The cabinet of a 10 kV load switch, 500 mm wide and 980 mm deep, needs a bottom that joins its two side walls and closes the opening under its door; its cables leave through the back. With the origin on the floor in the middle of the front, the sides' inner faces lie at x = ±248 mm, and their front flanges turn 25 mm inward, with rear faces at y = 2 mm. Four M8 bolts at x = ±190 mm, y = 145 and 895 mm, hold the cabinet to a steel floor that carries its weight, and some of them also clamp the lugs of earth leads. The door's lower edge is 130 mm up and must be lapped from behind; the air is damp from a cable pit, and 200 are needed a year.

The floor beneath carries the weight, so this part only has to tie the sides together, close the cabinet and hold it down. Galvanised sheet 1.5 mm thick is enough. It resists the damp without paint, and its bare zinc gives the earth lugs a conducting face.

Floor and kick plate are one laser-cut blank, folded on a press brake, so there is no seam at the front. The kick plate rises 140 mm and laps the door's edge by 10 mm. It is 482 mm wide and lies behind the sides' front flanges, overlapping each by 16 mm for spot welds. Its ends stop short of the rounded corners inside the sides.

Two flanges, 25 mm high and 496 mm apart over their outer faces, lie against the side walls and are welded there too. The four bolt holes are 11 mm, which gives an M8 bolt 1.5 mm of play all round to find its thread. There is no other opening, since no cable comes this way.

The model, in CadQuery:

```python
"""MV feeder bottom."""

import cadquery as cq


def grid(us, vs):
    return [(u, v) for u in us for v in vs]


SHEET, BEND_R = 2, 4  # one inside radius for all panel work
BEND_CLEAR = SHEET + BEND_R + 1
MV_W = 500
MV_D = 980
MV_FEET = grid((-190, 190), (145, 895))
FOOT_HOLE = 11
CAB_FLANGE = 25
CAB_T = 1.5
KICK = 140


def block(wide, y0, y1, z0, z1):
    return (
        cq.Workplane("XY", origin=(0, y0, z0))
        .box(wide, y1 - y0, z1 - z0, centered=(True, False, False))
    )


def shelf(wide, y0, y1, t, flange=CAB_FLANGE):
    """Spans between the sides, its outer face at z = 0, with a flange up on each."""
    across = wide - 2 * SHEET
    outer = block(across, y0, y1, 0, flange).edges("|Y and <Z").fillet(BEND_R + t)
    inner = block(across - 2 * t, y0, y1, t, flange).edges("|Y and <Z").fillet(BEND_R)
    return outer.cut(inner)


def kick_plate(wide, t):
    outer = block(wide, SHEET, CAB_FLANGE, 0, KICK).edges("|X and <Y and <Z").fillet(BEND_R + t)
    inner = block(wide, SHEET + t, CAB_FLANGE, t, KICK).edges("|X and <Y and <Z").fillet(BEND_R)
    return outer.cut(inner)


def cabinet_bottom(wide, deep, feet):
    relief = SHEET + BEND_CLEAR
    foot_holes = cq.Workplane("XY").pushPoints(feet).circle(FOOT_HOLE / 2).extrude(CAB_T)
    return (
        shelf(wide, relief, deep - BEND_CLEAR, CAB_T)
        .union(kick_plate(wide - 2 * relief, CAB_T))
        .cut(foot_holes)
    )


result = cabinet_bottom(MV_W, MV_D, MV_FEET)
```
